The driver's seat of a forklift sits above the motors, on a thin plastic hood that can't carry it, so a support under the hood must take the seat and driver, 1.5 kN. From the load axle (x), the centre line (y) and the deck (z), the hood's underside is at z 271, the seat's M8 bolts are at x 1,005 and 1,305, y -35 and 355, and the deck has M8 threads at x 1,055 and 1,125, y -105, and at x 1,200 and 1,270, y 525. Below, a motor brake rises to z 257 round (1,275, 0), the oil filler and filter must stay open from above at x 986 to 1,130, y 380 to 476, under a lid with two M6 screws at x 1,150, y 396 and 460, the seat switch's lead comes down at x 1,045, y 45, and a 120 mm fan blows out at x 1,067, z 150, toward -y; 100 a year.

Only 14 mm lies between the brake and the hood, so the top has to be a thin plate. I take 8 mm S235, cut as one blank and bent into a table with two legs and outward feet. It leaves 6 mm above the brake, but only 3 mm under the seat bolt at x 1,305, y -35: an M8 × 20 goes through 6 mm of seat base, 3 mm of hood and the 8 mm top, and its end stands out by 3 mm.

The legs are 155 mm wide and staggered, because each stands where the deck has room for its bolts. The line between their middles passes 27 mm from the seat's centre, so the top is twisted little. Across the 580 mm span the moment is 1.5 × 240 × 340 / 580 = 211 N·m. The top is 340 mm wide there, and the stress is 58 MPa.

The top is cut away over the filler and filter. The near leg doubles as the fan's mount, with a 115.6 mm opening and four M4 threads. Seat and lid screws go into threads in the top, and a 20 mm hole passes the seat switch's lead.

CAD program (CadQuery, mm):

```python
"""Seat stand."""

import cadquery as cq

SIDES = (-1, 1)  # near, far
CLEAR = {3: 3.4, 4: 4.5, 5: 5.5, 6: 6.6, 8: 9, 10: 11, 12: 13.5, 16: 17.5}  # ISO 273 clearance holes
DECK_Z, DECK_T = 470, 20
DECK_TOP = DECK_Z + DECK_T
HARNESS_HOLE = 20
COVER_T = 3
HOOD_TOP = 764
STAND_T, STAND_X, STAND_W, STAND_Y, STAND_FOOT, SEAT_LEAD = 8, (990, 1135), 155, (-80, 500), 38, (1045, 45)  # near and far leg
STAND_TOP = HOOD_TOP - COVER_T
STAND_SCREWS = [(x + k, y + s * (STAND_FOOT - 13)) for s, x, y in zip(SIDES, STAND_X, STAND_Y) for k in (65, STAND_W - 20)]
LID_X = (986, 1130)
LID_Y = (380, 476)
LID_SCREWS = [(LID_X[1] + 20, y) for y in (LID_Y[0] + 16, LID_Y[1] - 16)]
FAN_X = 1067
FAN_Z = 640
FAN_P = 105
FAN_BORE = 115.6
SEAT_X = 1155
SEAT_Y = 160
SEAT_SCREWS = [(x, y) for x in (-150, 150) for y in (-195, 195)]

(y0, y1), high, t = STAND_Y, STAND_TOP - DECK_TOP, STAND_T


def near_to(*point):
    return cq.selectors.NearestToPointSelector(point)


def bent_leg(side, x, y):
    """A leg of bent sheet, its foot turned outwards and its top edge inwards."""
    middle, inside = x + STAND_W / 2, y - side * t
    foot, lip = y + side * STAND_FOOT, y - side * 30
    return (
        cq.Workplane("YZ", origin=(x, 0, 0))
        .polyline([
            (foot, 0), (inside, 0), (inside, high - t), (lip, high - t),
            (lip, high), (y, high), (y, t), (foot, t),
        ])
        .close()
        .extrude(STAND_W)
        .edges(near_to(middle, inside, 0) + near_to(middle, y, high))
        .fillet(2.5 * t)
        .edges(near_to(middle, y, t) + near_to(middle, inside, high - t))
        .fillet(1.5 * t)
    )


near, far = [bent_leg(s, x, y) for s, x, y in zip(SIDES, STAND_X, STAND_Y)]

(x0, x1), back = STAND_X, SEAT_X + 175  # the top leaves the oil filler and filter free
mid_z = high - t / 2
top = (
    cq.Workplane("XY", origin=(0, 0, high - t))
    .polyline([
        (x0, y0 + 30), (back, y0 + 30), (back, y1 - 110), (x1 + STAND_W, y1 - 50),
        (x1 + STAND_W, y1 - 30), (x1, y1 - 30), (x1, LID_Y[0] - 5), (x0, LID_Y[0] - 5),
    ])
    .close()
    .extrude(t)
    .edges(near_to(back, y0 + 30, mid_z) + near_to(back, y1 - 110, mid_z))
    .fillet(20)
    .edges(near_to(x1, LID_Y[0] - 5, mid_z))
    .fillet(15)
    .edges(near_to(x0, LID_Y[0] - 5, mid_z))
    .fillet(10)
)

stand = top.union(near).union(far)

# screw holes in the feet
stand = (
    stand.copyWorkplane(cq.Workplane("XY"))
    .pushPoints(STAND_SCREWS)
    .circle(CLEAR[8] / 2)
    .cutBlind(t)
)

# lid screws, seat screws and seat lead in the top
above = cq.Workplane("XY", origin=(0, 0, high))
stand = stand.copyWorkplane(above).pushPoints(LID_SCREWS).hole(6, t)
stand = (
    stand.copyWorkplane(cq.Workplane("XY", origin=(SEAT_X, SEAT_Y, high)))
    .pushPoints(SEAT_SCREWS)
    .hole(8, t)
)
stand = stand.copyWorkplane(above).pushPoints([SEAT_LEAD]).hole(HARNESS_HOLE, t)

# fan opening and its screws in the near leg
fan = cq.Workplane("XZ", origin=(FAN_X, y0, FAN_Z - DECK_TOP))
stand = stand.copyWorkplane(fan).pushPoints([(0, 0)]).hole(FAN_BORE, t)
stand = stand.copyWorkplane(fan).rarray(FAN_P, FAN_P, 2, 2).hole(4, t)

result = stand
```
